A panel of five 6.35 mm rods pushes a display animal's flank outward to make it breathe, and two of these parts, near the rods' ends, carry the rods and hang the panel on its hinge. From the hinge pin, an 8 mm shoulder screw parallel to the rods, the rod centres lie 52, 66, 73, 71 and 61 mm outward and 60, 124, 190, 256 and 322 mm down. The panel swings 5 degrees up to twelve times a minute, with up to 125 N at each hinge. It's damp inside, and 120 are needed a year.

The five rods lie on an arc of 542 mm radius, so the part is a curved strip whose outer edge just touches them all, with an arm up to the hinge. Everything lies in one plane, and flat plate needs no bending.

The strip is 20 mm deep and runs 1.5 degrees past the first and last rods, to leave room for the welds. The arm joins it behind the top rod, the shortest way to the pin. Even if the lowest rod took the whole load, 125 N at 322 mm over the strip's 317 mm³ would give 127 MPa, little more than half the yield of S235. But the load returns at every breath, millions of times, and beside a weld steel tires at about 50 MPa. The rods are far more supple than the strip, so they share the load: the top one takes 125 / 5 + 125 × 190 × 131 / 43,000 = 97 N. The strip is then bent most at the second rod, by 125 × 124 - 97 × 64 = 9,290 N·mm, which is 29 MPa, so 4.76 mm plate of S235 is enough.

Round the pin is a 24 mm eye with an 8.4 mm hole. That turns freely on the 8 mm shoulder, and for 5 degrees of slow swing it needs no bush. The hole is masked from paint, which would otherwise take up half the gap and rub off. Bare steel rusts in the damp, so the hole and the shoulder are coated with waterproof grease when the panel is hung.

The part in FreeCAD (millimetres):

```python
"""Hinge rib. x points outward from the animal's middle and y up from the ground, so the hinge pin is at (150, 2039), not at the origin."""

import math
import FreeCAD as App
import Part
from FreeCAD import Vector

THIN = 4.76
SLAB = 19.05
TRUSS = (38.1, 38.1, 2)
HOOP_ROD = 6.35
NECK_Z = 2120
PILLOW_HIGH = 42.9
UPPER_Z = NECK_Z - PILLOW_HIGH - SLAB - TRUSS[0] / 2
PANEL_HINGE_Y = 150
PANEL_ARC = (-319, 1830, 542)
PANEL_BARS = (-12, -5, 2, 9, 16)


def polar(radius, degrees):
    return Vector(radius * math.cos(math.radians(degrees)), radius * math.sin(math.radians(degrees)), 0)


def arm(d_hub, d_tip, reach, angle=0.0):
    """The outline round a hub at the origin and a tip at reach."""
    lean = math.degrees(math.acos((d_hub - d_tip) / 2 / reach))
    centre = polar(reach, angle)
    hub = [polar(d_hub / 2, a) for a in (angle + lean, angle + 180, angle - lean)]
    tip = [centre + polar(d_tip / 2, a) for a in (angle - lean, angle, angle + lean)]
    return Part.Face(Part.Wire([
        Part.Arc(*hub).toShape(),
        Part.LineSegment(hub[-1], tip[0]).toShape(),
        Part.Arc(*tip).toShape(),
        Part.LineSegment(tip[-1], hub[0]).toShape(),
    ]))


def on_panel(degrees, inward=0.0):
    return Vector(PANEL_ARC[0], PANEL_ARC[1], 0) + polar(PANEL_ARC[2] - inward, degrees)


eye = Vector(PANEL_HINGE_Y, UPPER_Z, 0)
d = 8.4
root = PANEL_BARS[-1]

first, last, deep, edge = PANEL_BARS[0] - 1.5, PANEL_BARS[-1] + 1.5, 20, HOOP_ROD / 2
foot = on_panel(root, edge + deep / 2)
outer = [on_panel(a, edge) for a in (first, 0, last)]
inner = [on_panel(a, edge + deep) for a in (last, 0, first)]
strip = Part.Face(Part.Wire([
    Part.Arc(*outer).toShape(),
    Part.LineSegment(outer[-1], inner[0]).toShape(),
    Part.Arc(*inner).toShape(),
    Part.LineSegment(inner[-1], outer[0]).toShape(),
])).extrude(Vector(0, 0, THIN))

reach = foot - eye
link = arm(24, deep - 2, reach.Length, math.degrees(math.atan2(reach.y, reach.x)))
strip = strip.fuse(link.translated(eye).extrude(Vector(0, 0, THIN)))
strip = strip.cut(Part.makeCylinder(d / 2, THIN + 2, eye - Vector(0, 0, 1)))

result = strip.removeSplitter()
Part.show(result)
```
